- Carries the thrust bearings and motor of a ball screw axis: 450 N either way.
- Datums: the rail's end face, and the screw axis 13.5 mm above the machine plate, which the part must not touch.
- Rail: four M3 threads, 16 either side, 3.5 and 10 above the plate. At assembly the part shifts up to 0.2 mm to find the screw's line.
- Bearings: two, 6 x 17 x 6, standing 0.6 out of the joint face. A retainer presses them with 4,000 N through four M2.5 screws, ±9.2 across and ±5.6 up from the axis, 4.4 engaged.
- Locknut on the screw: 12 across flats, 14.4 to 19.4 from the joint; goes in from above, is tightened with a socket from the motor side.
- Coupling: 19 x 26, starting 20 from the joint; is clamped to the motor first, enters from the motor side, and is then clamped to the screw in place.
- Motor plate: 22 mm spigot, 2.5 long; four M3 on a 29 mm circle, at 45 degrees.
- Sensor rail, either side: back face 18.8 out, M2.5 screw 6 from the joint, 18 up.
- Room: 80 long, 40 high.
- 3,000 yearly.

The coupling needs an open bay and the rail screws need access from behind. Milling both from solid would cost machine time on 3,000 parts a year, so this is an A380 die casting. Only joint faces, seats and holes are machined.

- **Bearing seat:** 17 mm bore, 11.4 deep, which leaves the 12 mm pair 0.6 proud. The shoulder behind is at least 1.6 mm thick: with the thrust added, 4,450 N / (π x 17 x 1.6) is 52 MPa in shear.
- **Rail joint:** 3.4 mm holes give the M3 screws 0.2 mm of play each way. Side windows leave about 25 mm behind the heads for an angled key.
- **Bay:** its floor is hollowed to 10.25 mm radius, 0.75 clear of the coupling, which enters through a 20 mm bore.
- **Motor face:** 22 mm pilot, 3 deep, so the 2.5 mm spigot cannot bottom.
- **Outside:** 49 long and 39 wide, with its underside 0.5 mm above the plate. Both sides have milled sensor rail seats. Walls are drafted, and thick areas cored to keep them even, also at the two bores. Cast solid, the walls there would be about 13 mm thick at the bearings and 12 at the motor, and likely to be porous where the bearing seat is cut. So a cored hole goes through each wall: 12 mm at the bearings and 18 mm at the motor, measured at the bay and widening by 2.5 degrees a side towards the end face. At the bearings it also steps out to 15 mm at 10.8 deep and widens from there to 15.9 mm at the joint, so that the 17 mm seat is cut only 0.5 to 1 mm under the cast skin.

The model, in CadQuery:

```python
"""Motor bracket."""

from math import radians, tan
import cadquery as cq

RAIL_L = 200
ROOT_R = 0.5
JOINT_HOLES = [(y, z) for y in (-16, 16) for z in (3.5, 10)]
AXIS_Z = 13.5
HOUSING_W, HOUSING_BOTTOM, HOUSING_TOP = 39, 0.5, 25.5
DRAFT, BAY_DRAFT, CORE_DRAFT, SHUT_OFF, CHAMFER = 1, 1.5, 2.5, 3, 0.4
PLATE_FLANGE = 6
BRACKET_L, BRACKET_TOP, BRACKET_FLANGE, BRACKET_STEP = 49, 27.5, 9, 10
BAY_FROM, BAY_TO, BAY_W, BAY_FLOOR, BAY_R = 13.5, 37.2, 21, 4.7, 10.25
WINDOW_FROM, WINDOW_TO, WINDOW_TOP = 9.3, 37.6, 19.5
HEAD_SEAT_Y, HEAD_SEAT_TOP, SEAT_CUTTER = 12.8, 13.5, 5
SEAT_Z, SEAT_END = 6.2, 9.5  # milled seats of the sensor rail
POCKET_R = 1
JOINT_POCKETS, JOINT_POCKET_DEPTH = [(11.8, 13.5, 3.2, 7), (12, 22.5, 10, 2.6), (9.5, 3.7, 6.5, 2.8)], 6.5  # y, z, width, height
MOTOR_POCKET, MOTOR_POCKET_Y, MOTOR_POCKET_DEPTH = (4, 21), 15, 8
BEARING_CORE, MOTOR_CORE = [(15, 10.8), (12, BAY_FROM)], [(18, BRACKET_L - BAY_TO)]  # cast holes that the bores are cut from: diameter, depth
EJECTOR_D, EJECTOR_DEPTH = 6, 0.3
EJECTORS = [(x, y) for x in (4.5, 43.5) for y in (-14.5, 14.5)] + [(24, 0)]
PILOT_D, PILOT_DEPTH, COUPLING_BORE, MOTOR_PCD, MOTOR_THREAD = 22, 3, 20, 29, 6  # pilot and 4 x M3 for the motor adaptor
FIXED = (6, 17, 6)
PROUD, SHOULDER_D = 0.6, 13.5  # the retainer clamps the outer rings, also if each is 0.25 narrow
SEAT_DEPTH = 2 * FIXED[2] - PROUD
RETAINER_THREAD = 5.6
RETAINER_HOLES = [(y, AXIS_Z + z) for y in (-9.2, 9.2) for z in (-5.6, 5.6)]
SENSOR_Y = 18.8
SENSOR_SCREW_Z = 18
SENSOR_FROM, SENSOR_TO = -PLATE_FLANGE, RAIL_L + BRACKET_FLANGE
SENSOR_SCREWS = (SENSOR_FROM + PLATE_FLANGE / 2, SENSOR_TO - PLATE_FLANGE / 2)
SMALL_THREAD = 5.3
PITCH = {2: 0.4, 2.5: 0.45, 3: 0.5}
CLEAR = {2: 2.4, 2.5: 2.9, 3: 3.4}


def slope(angle):
    return tan(radians(angle))


def end_face(x, way):
    """A face across the rail, looking along way; the sign of its y follows way."""
    return cq.Workplane(cq.Plane(origin=(x, 0, 0), xDir=(0, way, 0), normal=(way, 0, 0)))


def side_face(y):
    """A face along the rail, looking outward."""
    return cq.Workplane(cq.Plane(origin=(0, y, 0), xDir=(1, 0, 0), normal=(0, y, 0)))


def turned(points):
    """A cutter turned about Z, from its (radius, z) profile."""
    return cq.Workplane("XZ").polyline(points).close().revolve(360, (0, 0, 0), (0, 1, 0)).val()


def place(cutter, points):
    """The cutter at each point of a workplane."""
    return points.eachpoint(lambda loc: cutter.moved(loc), True)


def drill_depth(size, thread):
    return thread + 2 * PITCH[size]


def tapped_hole(size, thread):
    d, depth = size - PITCH[size], drill_depth(size, thread)
    return turned([(0, 0), (size / 2, 0), (size / 2, -thread), (d / 2, -thread), (d / 2, -depth), (0, -depth - 0.3 * d)])


def seat(d, depth):
    """A bore with a lead-in."""
    return turned([(0, 0), (d / 2 + CHAMFER, 0), (d / 2, -CHAMFER), (d / 2, -depth), (0, -depth)])


def cored_hole(steps, stock):
    """A cast hole that widens towards the end face; each step has its diameter at its inner end."""
    points, start = [(0, stock)], -stock
    for d, depth in steps:
        points += [(d / 2 + (depth - start) * slope(CORE_DRAFT), -start), (d / 2, -depth)]
        start = depth
    return turned([*points, (0, -start)])


def core_out(body, face, pockets, depth):
    """Drafted pockets with rounded floors, which keep the walls even."""
    for y, z, width, height in pockets:
        outline = cq.Sketch().rect(width, height).vertices().fillet(POCKET_R)
        core = (
            cq.Workplane("XY")
            .placeSketch(outline)
            .extrude(-depth, taper=CORE_DRAFT)
            .faces("<Z")
            .edges()
            .fillet(ROOT_R)
        )
        body = body.cut(place(core.val(), face.pushPoints([(-y, z), (y, z)])))
    return body


def sensor_seats(body, start, end, screw_x):
    """A seat for the sensor rail on either side of a housing."""
    for y in (-SENSOR_Y, SENSOR_Y):
        way = -y / SENSOR_Y
        flat = (
            side_face(y)
            .center((start + end) / 2, way * (SEAT_Z + BRACKET_TOP / 2))
            .rect(end - start, BRACKET_TOP)
            .extrude(1)
        )
        screw = side_face(y).pushPoints([(screw_x, way * SENSOR_SCREW_Z)])
        body = body.cut(flat).cut(place(tapped_hole(2.5, SMALL_THREAD), screw))
    return body


def shut_off(bottom=0):
    """The wedge on whose flanks the bay's core meets the windows' cores."""
    low = BAY_W / 2 + bottom * slope(SHUT_OFF)
    top = BAY_W / 2 + BRACKET_TOP * slope(SHUT_OFF)
    return (
        cq.Workplane("YZ")
        .polyline([(-low, bottom), (low, bottom), (top, BRACKET_TOP), (-top, BRACKET_TOP)])
        .close()
        .extrude(BRACKET_L)
    )


def window_cores(width=HOUSING_W):
    lean = (WINDOW_TOP - HOUSING_BOTTOM) * slope(CORE_DRAFT)
    return (
        cq.Workplane("XZ")
        .polyline([
            (WINDOW_FROM, HOUSING_BOTTOM),
            (WINDOW_TO, HOUSING_BOTTOM),
            (WINDOW_TO - lean, WINDOW_TOP),
            (WINDOW_FROM + lean, WINDOW_TOP),
        ])
        .close()
        .extrude(width / 2, both=True)
        .edges("|Y and >Z")
        .fillet(1)
        .cut(shut_off())
    )


def bay_core():
    bottom = AXIS_Z - BAY_R
    lean = (BRACKET_TOP - bottom) * slope(BAY_DRAFT)
    inset = bottom * slope(BAY_DRAFT)
    # the floor is hollowed under the coupling
    hollow = cq.Workplane("YZ").center(0, AXIS_Z).circle(BAY_R).extrude(BRACKET_L)
    length = (
        cq.Workplane("XZ")
        .polyline([
            (BAY_FROM + inset, 0),
            (BAY_TO - inset, 0),
            (BAY_TO + lean, BRACKET_TOP),
            (BAY_FROM - lean, BRACKET_TOP),
        ])
        .close()
        .extrude(HOUSING_W, both=True)
    )
    return (
        shut_off(BAY_FLOOR)
        .union(hollow)
        .intersect(length)
        .edges("not |X")
        .filter(lambda e: e.Center().z < BAY_FLOOR + 0.1)
        .fillet(ROOT_R)
    )


def bracket_casting(stock=0):
    """Stock is left on the joint face and the motor face."""
    side = HOUSING_W / 2
    top = side - (BRACKET_TOP - HOUSING_BOTTOM) * slope(DRAFT)
    casting = (
        cq.Workplane("YZ")
        .workplane(offset=-stock)
        .polyline([(-side, HOUSING_BOTTOM), (side, HOUSING_BOTTOM), (top, BRACKET_TOP), (-top, BRACKET_TOP)])
        .close()
        .extrude(BRACKET_L + 2 * stock)
        .edges("|X and >Z")
        .fillet(0.5)
    )
    step = (
        cq.Workplane("XZ")
        .polyline([
            (-stock, HOUSING_TOP),
            (BRACKET_STEP - 0.2, HOUSING_TOP),
            (BRACKET_STEP, BRACKET_TOP),
            (-stock, BRACKET_TOP),
        ])
        .close()
        .extrude(side, both=True)
        .faces("<Z")
        .edges(">X")
        .fillet(ROOT_R)
    )
    ejectors = (
        cq.Workplane("XY", origin=(0, 0, HOUSING_BOTTOM))
        .pushPoints(EJECTORS)
        .circle(EJECTOR_D / 2)
        .extrude(EJECTOR_DEPTH)
    )
    casting = casting.cut(step).cut(bay_core()).cut(window_cores()).cut(ejectors)
    # cored through at both bores, so that they are cut close under the cast skin
    casting = casting.cut(place(cored_hole(BEARING_CORE, stock), end_face(0, -1).center(0, AXIS_Z)))
    casting = casting.cut(place(cored_hole(MOTOR_CORE, stock), end_face(BRACKET_L, 1).center(0, AXIS_Z)))
    casting = core_out(casting, end_face(-stock, -1), JOINT_POCKETS, JOINT_POCKET_DEPTH + stock)
    motor_pockets = [(MOTOR_POCKET_Y, AXIS_Z, *MOTOR_POCKET)]
    return core_out(casting, end_face(BRACKET_L + stock, 1), motor_pockets, MOTOR_POCKET_DEPTH + stock)


joint_face = end_face(0, -1)
joint_axis = joint_face.center(0, AXIS_Z)
motor_axis = end_face(BRACKET_L, 1).center(0, AXIS_Z)

bracket = (
    bracket_casting()
    # the screws of the rail's end
    .cut(joint_face.pushPoints(JOINT_HOLES).circle(CLEAR[3] / 2).extrude(-BAY_FROM))
    .cut(place(seat(FIXED[1], SEAT_DEPTH), joint_axis))
    .cut(joint_axis.circle(SHOULDER_D / 2).extrude(-BAY_FROM))
    .cut(place(tapped_hole(2.5, RETAINER_THREAD), joint_face.pushPoints(RETAINER_HOLES)))
    .cut(place(seat(PILOT_D, PILOT_DEPTH), motor_axis))
    .cut(motor_axis.circle(COUPLING_BORE / 2).extrude(-(BRACKET_L - BAY_TO + ROOT_R)))
    .cut(place(tapped_hole(3, MOTOR_THREAD), motor_axis.polarArray(MOTOR_PCD / 2, 45, 360, 4)))
)
for y in (-HEAD_SEAT_Y, HEAD_SEAT_Y):  # flat seats for the screw heads
    bracket = bracket.cut(
        side_face(y)
        .center(BRACKET_FLANGE + SEAT_CUTTER / 2, 0)
        .slot2D(2 * HEAD_SEAT_TOP + SEAT_CUTTER, SEAT_CUTTER, 90)
        .extrude(HOUSING_W)
    )
bracket = sensor_seats(bracket, 0, SEAT_END, SENSOR_SCREWS[1] - RAIL_L)

result = bracket
```
